- Left half of the back of a mascot robot's ball-shaped head, 344 mm wide and 323 high.
- Datum: the face's centre; x left, y up the face, z out of it. The head ends at z = −262.
- It meets the face shell at z = −66, where M3 inserts sit at (85, 151) and (134, −58), and the right half at x = 0.
- Left ear: two 9 mm pegs with M3 inserts, ends at (162, 31, −139) and (162, 79, −126), pointing along x.
- Crest: two such pegs at (0, 177, −104) and (0, 164, −182), leaning 15 degrees from y towards the face. Its underside is hollowed, with 0.4 mm of room, for an ellipsoid ridge about (0, 184, −125), 80 mm long, 36 wide and 64 high, which leans as the pegs do.
- The neck needs a 60 mm wide slot underneath, back to 106 mm behind the nod axis, at (y 10, z −80).
- A computer inside gives off about 10 W.
- Load: a leaning hand, about 100 N.
- 40 a year, indoors.

At this volume a double-curved shell full of seats is best printed. It is ABS with a 2.5 mm wall, printed open side up, with the head's height along the printer's long side. It is glued to its twin, filled and painted, so the middle seam disappears.

Two M3 screws go in from behind through 7.5 mm wells, each with a 5 mm floor at the seam. The wells' bosses flare into the outer wall, which carries a hand's push to the face shell.

Each trim peg drops into a 9.6 mm pocket on a 4 mm pad, and its screw comes from inside, so none shows. A raised ridge on top stands under the crest. The crest's pockets lie on the middle line, half in each shell.

Six slots of 34 x 3 mm in the back let the computer's warm air out. The neck's slot is cut half from each shell.

CAD program (build123d, mm):

```python
"""Left rear shell, turned for the printer: x points down the face, y to the left, z out of the face; the origin is the face's centre."""

import functools
import math
from bisect import bisect
from itertools import accumulate
from build123d import *

BOND = 0.15  # glue line
FACE_LEAN = 15
FACE_PLANE = Plane((80, 0, 701), (0, 1, 0), (math.cos(math.radians(FACE_LEAN)), 0, math.sin(math.radians(FACE_LEAN))))
FACE = FACE_PLANE.location  # x to the left, y up the face, z out of it
UPRIGHT = FACE.inverse()
HEAD_WALL = 2.5
SKULL = [(-262, 12, 46, 24, 35, 2, 2), (-256, 42, 72, -3, 35, 2, 2), (-235, 92, 114, -45, 34, 2.1, 2), (-195, 137, 156, -87, 32, 2.3, 2), (-140, 166, 181, -123, 28, 2.5, 1.95),
         (-90, 172, 182, -141, 23, 2.6, 1.9), (-40, 167, 162, -136, 15, 2.75, 2.05), (-15, 162, 138, -126, 7, 2.9, 2.35), (0, 157, 116, -117, 0, 3, 2.6)]
HEAD_SEAM = -66
POD_X = -62
POD_Z = 717
RIDGE_X, RIDGE_Z, RIDGE_SIZE = -88, 846, (40, 18, 32)
CLEAR = {3: 3.4, 4: 4.5, 5: 5.5}
AHEAD = (1, 0, 0)
PIVOT_Z = 690
NECK_SLOT = (-106, 84, 60)
SKULL_SCREWS = [(side * x, y) for side in (1, -1) for x, y in ((85, 151), (134, -58))]
WELL_MOUTH = (-122, -166)  # of the lower and the upper screws
EAR_PEGS, EAR_SEAT, PEG_PAD = [(POD_X, POD_Z - 22), (POD_X, POD_Z + 28)], 162, 4
CREST_PEGS = [(-66, 845), (-138, 812)]


def smooth(rows, at):
    """The row at that place, on curves that pass through the given rows."""
    k = min(max(bisect([r[0] for r in rows], at) - 1, 0), len(rows) - 2)

    def slope(i, c):
        a, b, d = rows[max(i - 1, 0)], rows[i], rows[min(i + 1, len(rows) - 1)]
        if a is b or b is d:
            return (d[c] - a[c]) / (d[0] - a[0])
        return ((b[c] - a[c]) / (b[0] - a[0]) * (d[0] - b[0]) + (d[c] - b[c]) / (d[0] - b[0]) * (b[0] - a[0])) / (d[0] - a[0])

    h = rows[k + 1][0] - rows[k][0]
    t = (at - rows[k][0]) / h
    return [(1 + 2 * t) * (1 - t) ** 2 * rows[k][c] + t * (1 - t) ** 2 * h * slope(k, c) + t * t * (3 - 2 * t) * rows[k + 1][c] + t * t * (t - 1) * h * slope(k + 1, c) for c in range(1, len(rows[0]))]


def cos(degrees):
    return math.cos(math.radians(degrees))


def sin(degrees):
    return math.sin(math.radians(degrees))


def ring(points):
    return Face(Wire([Edge.make_spline(points, periodic=True, parameters=list(range(len(points) + 1)))]))


def oval(z, half, top, bottom, mid, above, below, count=40):
    """Points round a full oval at depth z, at even steps from its bottom."""
    fine = []
    for t in (k - 90 for k in range(361)):
        high, n = (top - mid, above) if sin(t) > 0 else (mid - bottom, below)
        r = (abs(cos(t)) ** n + abs(sin(t)) ** n) ** (-1 / n)
        fine.append(Vector(half * r * cos(t), mid + high * r * sin(t), z))
    run = [0, *accumulate((b - a).length for a, b in zip(fine, fine[1:]))]
    spots = [(bisect(run, s := run[-1] * k / count) - 1, s) for k in range(count)]
    return [fine[i] + (fine[i + 1] - fine[i]) * ((s - run[i]) / (run[i + 1] - run[i])) for i, s in spots]


def spaced(rows, count):
    """Rows at even steps along the outline: a loft through uneven sections bulges."""
    run = [0, *accumulate(math.hypot(b[0] - a[0], max(abs(v - u) for u, v in zip(a[1:4], b[1:4]))) for a, b in zip(rows, rows[1:]))]
    return [smooth([(s, *r) for s, r in zip(run, rows)], run[-1] * k / (count - 1)) for k in range(count)]


def grown(rows, by):
    """The rows of a skin that lies so far outside the given one."""
    out = []
    for k, r in enumerate(rows):
        a, b = rows[max(k - 1, 0)], rows[min(k + 1, len(rows) - 1)]
        slopes = [(b[i] - a[i]) / (b[0] - a[0]) * way for i, way in ((1, 1), (2, 1), (3, -1))]
        mean = (2 * slopes[0] + slopes[1] + slopes[2]) / 4
        shift = -by * mean / math.hypot(1, mean)
        out.append((r[0] + shift, *(r[i + 1] + way * (by * math.hypot(1, s) + shift * s) for i, (s, way) in enumerate(zip(slopes, (1, 1, -1)))), *r[4:]))
    return out


def lofted(rows):
    with BuildPart() as part:
        loft([ring(oval(*r)) for r in rows])
    return part.part


@functools.cache
def skull(by=0):
    """The whole head behind z = 0, or a body that lies so far outside it; the room inside ends a little behind z = 0."""
    rows = spaced(SKULL, 22)
    return lofted(grown(rows, by) if by else rows)


def ellipsoid(a, b, c):
    with BuildPart() as part:
        Sphere(1, rotation=(0, 90, 0))
        scale(by=(a, b, c))
    return part.part


def rod(d, z0, z1, places=((0, 0),), mode=Mode.ADD, plane=Plane.XY):
    """Adds or cuts round bosses between two heights."""
    add([Solid.make_cylinder(d / 2, z1 - z0, Plane(plane.from_local_coords((x, y, z0)), plane.x_dir, plane.z_dir)) for x, y in places], mode=mode)


def block(x, y, z, mode=Mode.ADD):
    """Adds or cuts a block between pairs of x, y and z."""
    add(Solid.make_box(abs(x[1] - x[0]), abs(y[1] - y[0]), abs(z[1] - z[0]), Plane((min(x), min(y), min(z)))), mode=mode)


def neck_slot(longer, wider=0):
    back, front, wide = NECK_SLOT
    with BuildPart() as part:
        with BuildSketch(Plane.XY.offset(PIVOT_Z - 170)):
            with Locations(((back + front + longer) / 2, 0)):
                SlotOverall(front + longer - back, wide + wider)
        extrude(amount=75)
    return UPRIGHT * part.part


def peg_planes():
    """The seats of the ears' and the crest's pegs in the upright head, z out of it."""
    return [Plane((x, side * EAR_SEAT, z), AHEAD, (0, side, 0)) for side in (1, -1) for x, z in EAR_PEGS] + [Plane((x, 0, z)) for x, z in CREST_PEGS]


def ridge(more=0):
    return Pos(RIDGE_X, 0, RIDGE_Z) * ellipsoid(*(size + more for size in RIDGE_SIZE))


@functools.cache
def make_left_rear_shell():
    pegs = [Plane(UPRIGHT * p.location) for p in peg_planes() if p.origin.Y >= 0]
    wells = [(x, y) for x, y in SKULL_SCREWS if x > 0]
    with BuildPart() as room:
        add(skull(-HEAD_WALL))
        for peg in pegs:
            rod(14, -PEG_PAD, 30, mode=Mode.SUBTRACT, plane=peg)
        for x, y in wells:
            with BuildSketch(Plane((x, y, HEAD_SEAM + 1))):
                with Locations(Rot(Z=math.degrees(math.atan2(y, x)))):  # each well's boss flares into the wall
                    Circle(6)
                    Polygon(*[(-6 * sin(35) + run * cos(35), side * (6 * cos(35) + run * sin(35))) for run, side in ((0, 1), (0, -1), (30, -1), (30, 1))], align=None)
            extrude(amount=-150, mode=Mode.SUBTRACT)
    with BuildPart() as part:
        add(skull())
        add(UPRIGHT * ridge())
        add(room.part, mode=Mode.SUBTRACT)
        split(bisect_by=Plane.XY.offset(HEAD_SEAM), keep=Keep.BOTTOM)
        for peg in pegs:
            rod(9.6, 0, 50, mode=Mode.SUBTRACT, plane=peg)
            rod(CLEAR[3], -PEG_PAD - 1, 1, mode=Mode.SUBTRACT, plane=peg)
            rod(7.5, -PEG_PAD - 6, -PEG_PAD, mode=Mode.SUBTRACT, plane=peg)
        rod(7.5, -270, HEAD_SEAM - 5, wells, Mode.SUBTRACT)
        rod(CLEAR[3], HEAD_SEAM - 6, HEAD_SEAM, wells, Mode.SUBTRACT)
        for x, y in wells:  # each well's mouth opens outward
            with BuildSketch(Plane((x, y, WELL_MOUTH[y > 0]))):
                with Locations(Rot(Z=math.degrees(math.atan2(y, x)))):
                    Rectangle(20, 7.2, align=(Align.MIN, Align.CENTER))
            extrude(amount=-60, mode=Mode.SUBTRACT)
        add(neck_slot(40), mode=Mode.SUBTRACT)
        box = part.part.bounding_box()  # small flats on the neck slot's lip and, under the crest, on the ridge
        block((-200, 200), (box.min.Y + 0.5, box.max.Y - 0.5), (-300, 0), Mode.INTERSECT)
        with BuildSketch(Plane.XY.offset(-300)):  # vents for the computer
            with Locations([(23, y) for y in range(10, 61, 10)]):
                SlotOverall(34, 3)
        extrude(amount=70, mode=Mode.SUBTRACT)
        split(bisect_by=Plane.YZ.offset(BOND / 2))  # the halves are glued, and filled before painting
    with BuildPart() as lying:  # its height lies along the printer's long side
        add(part.part, rotation=(0, 0, 90))
    return lying.part


result = make_left_rear_shell()
```
